This piece carries the outer ends of three breaker poles, side by side at 35 mm pitch, on a side rail.

x = 0 is the rail's outer face, negative toward the panel's middle; z = 0 is the plane of the breakers' backs; y = 0 the middle pole. The rail has #10-32 threads at y = ±35, z = -91, and its front edge is at z = -71. Two #8-32 screws come through the breakers at x = -43.5, y = ±17.5, and end at z = -5.4. A plastic cover support, 9 mm thick and centred at x = -15.5, slides on from the middle. Its slot is 64.4 wide and 2.7 high. In the slot's floor, two ways at y = ±17.5, 8 wide and 2 deep, let collars pass, and two ribs at y = ±27, 0.24 high, press the sheet against the support's toes above it. Its catch, 10 wide, springs up from below with its end at x = -35.5. A #10-32 screw holds an earth lead on the outside at y = 16, z = -22.

Resetting takes 28 N on a handle tip 100 mm in front of z = 0. Indoors, with vibration. 18,000 a year.

Eighteen thousand a year pays for a progressive die, so the bracket is one stamped and bent angle in 2.5 mm galvanised steel. That thickness also fits the cover support's slot with 0.2 mm to spare, which the ribs in the slot take up, so that the support stands upright; sideways and along its slide it keeps 0.4 mm of play.

The leg reaches 103 mm back, onto the rail's outside. If it took the whole reset force alone, 28 N x 171 mm on a section 100 x 2.5 mm gives 46 MPa at the rail's edge, so no rib is needed.

The flange narrows to a tongue 64 mm wide, on which the support slides. Its shoulders, at x = -10.8, stop the support, and a window 7.2 x 14 mm takes the catch.

All threads are tapped in extruded collars. The two for the breakers give 4.2 mm of thread, about one diameter, and the screws need no nuts that a fitter would have to hold behind a breaker. A third collar, in the leg, takes the earth lead.

The part in CadQuery (millimetres):

```python
"""Breaker bracket."""

import cadquery as cq

SIDES = (1, -1)
ROW = 35  # pole pitch, the unit of the breaker space
CORNER_R = 3  # of cut sheet
UN8_32 = (4.17, 0.794)
UN10_32 = (4.83, 0.794)
CLEAR_10 = 5.6
COLLAR_H = {UN10_32: 2, UN8_32: 1.7}  # of extruded holes, all that the sheet gives: 0.8 to 1 diameter of thread, more than a nut has
PIN_X = 210
BOND_Y = 16
BOND_Z = 185
STEEL_T = 2.5
RAIL_X = 225.5
RAIL_SCREW_Z = 116
BRACKET_FOOT_Z = 104
BRACKET_W = 100
BRACKET_TONGUE = 64
MOUNT_EDGE = 10
SNAP_X, SNAP_W = 20, 10  # from the cover support's middle to its catch; across the catch
SUPPORT_RIM = 4.5
POLE_X, POLE_Z = 121, 207
MOUNT_X = 61


def collar(face, thread, thick):
    """The rim of an extruded hole; it rises from the face of a sheet that thick."""
    return face.circle((thread[0] + thick) / 2).extrude(COLLAR_H[thread])


def collar_thread(face, thread, thick):
    """Through sheet and collar."""
    return face.circle(thread[0] / 2).extrude(thick + COLLAR_H[thread], both=True)


def rail_bracket(top, width, pitch, reach):
    """An angle on a rail's outer face (x = 0), its flange's front at z = 0 and reaching in to the panel's x = reach."""
    foot, tip = BRACKET_FOOT_Z - top, reach - RAIL_X
    angle = (
        cq.Workplane("XZ")
        .moveTo(0, foot)
        .lineTo(STEEL_T, foot)
        .lineTo(STEEL_T, -2 * STEEL_T)
        .tangentArcPoint((-STEEL_T, 0), relative=False)
        .lineTo(tip, 0)
        .lineTo(tip, -STEEL_T)
        .lineTo(-STEEL_T, -STEEL_T)
        .tangentArcPoint((0, -2 * STEEL_T), relative=False)
        .close()
        .extrude(width / 2, both=True)
        .edges("|X").edges("<Z").fillet(CORNER_R)
    )
    holes = (
        cq.Workplane("YZ")
        .pushPoints([(s * pitch / 2, RAIL_SCREW_Z - top) for s in SIDES])
        .circle(CLEAR_10 / 2)
        .extrude(STEEL_T)
    )
    return angle.cut(holes)


shoulder = PIN_X + SUPPORT_RIM + 0.2 - RAIL_X
bracket = rail_bracket(POLE_Z, BRACKET_W, 2 * ROW, POLE_X + MOUNT_X - MOUNT_EDGE)

beside_tongue = (
    cq.Workplane("XY")
    .pushPoints([((shoulder - BRACKET_W) / 2, s * (BRACKET_W + BRACKET_TONGUE / 2) / 2) for s in SIDES])
    .rect(BRACKET_W + shoulder, BRACKET_W - BRACKET_TONGUE / 2)
    .extrude(-STEEL_T)
)
window = (
    cq.Workplane("XY")
    .center(PIN_X - SNAP_X + (7 - 0.2) / 2 - RAIL_X, 0)
    .rect(7 + 0.2, SNAP_W + 4)
    .extrude(-STEEL_T)
    .edges("|Z").fillet(1.3)
)
bracket = bracket.cut(beside_tongue).cut(window)

mounts = (
    cq.Workplane("YX", origin=(POLE_X + MOUNT_X - RAIL_X, 0, -STEEL_T))
    .pushPoints([(s * ROW / 2, 0) for s in SIDES])
)
bracket = bracket.union(collar(mounts, UN8_32, STEEL_T)).cut(collar_thread(mounts, UN8_32, STEEL_T))

bond = cq.Workplane("ZY", origin=(0, BOND_Y, BOND_Z - POLE_Z))  # for a cover's earth lead
bracket = bracket.union(collar(bond, UN10_32, STEEL_T)).cut(collar_thread(bond, UN10_32, STEEL_T))

result = bracket
```
